A planetary reduction in a hand-held air drill needs its fixed outer gear. It goes into a steel housing with a 31 mm bore, 8.5 mm deep from a shoulder to the motor's end plate; measured from that shoulder, three 19-tooth planets of module 0.5 and 20 degrees run from 0.4 to 8.0 mm, at 8.25 mm radius round a 14-tooth sun. At motor stall the planets try to turn it with 1.9 N m, shared by three meshes. The gears run in grease, the planets circle at about 5,500 rpm, and 1,000 drills are made a year.

Sun and planets fix the count: 14 + 2 × 19 = 52 teeth, on a 26 mm pitch circle. What remains is to hold the ring still and make the teeth cheaply.

The stall torque is only 1,900 / 15.5 = 123 N at the outside. A press fit holds that, so there is no key or pin: the ring is 31.06 mm in a 31 mm bore. It fills the 8.5 mm depth and is trapped between shoulder and end plate.

The teeth run right through, with no shoulder inside, so a broach can cut them in a turned blank. About 1.9 mm of metal stays behind the roots. The internal teeth reach only 0.4 mm inside the pitch circle, which leaves 0.22 mm to the planets' roots, and their own roots clear the planets' tips by 0.12 mm. Each tooth space is 0.05 mm wide of nominal for backlash.

The steel is 42CrMo4, broached soft and then hardened against wear.

CAD program (CadQuery, mm):

```python
"""Ring gear."""

from math import acos, cos, degrees, pi, radians, sin, tan
import cadquery as cq


def polar(r, angle):
    return r * cos(radians(angle)), r * sin(radians(angle))


TIGHT = 0.03
BACKLASH = 0.05
PLANET_MODULE = 0.5
SUN_TEETH = 14
PLANET_TEETH = 19
RING_TEETH = SUN_TEETH + 2 * PLANET_TEETH
RING_D = 31
RING_W = 8.5


def teeth(module, count, tip, root, thinner):
    """The face of a 20 degree involute gear, with a tooth on its x axis."""
    pitch = module * count / 2
    base, low, high = pitch * cos(radians(20)), pitch - root * module, pitch + tip * module

    def involute(r):
        a = acos(base / r)
        return tan(a) - a

    def side(r):
        return degrees((pi * module / 2 - thinner) / (2 * pitch) + involute(pitch) - involute(r))

    outline = cq.Workplane("XY").moveTo(*polar(low, -side(low)))
    for middle in (k * 360 / count for k in range(count)):
        outline = (
            outline
            .threePointArc(polar(pitch, middle - side(pitch)), polar(high, middle - side(high)))
            .threePointArc(polar(high, middle), polar(high, middle + side(high)))
            .threePointArc(polar(pitch, middle + side(pitch)), polar(low, middle + side(low)))
            .threePointArc(polar(low, middle + 180 / count), polar(low, middle + 360 / count - side(low)))
        )
    return outline.close()


def ring_teeth():
    return teeth(PLANET_MODULE, RING_TEETH, tip=1.25, root=0.8, thinner=-BACKLASH)


ring = (
    cq.Workplane("XY")
    .circle(RING_D / 2 + TIGHT)
    .extrude(RING_W)
    .cut(ring_teeth().extrude(RING_W))
)

result = ring
```
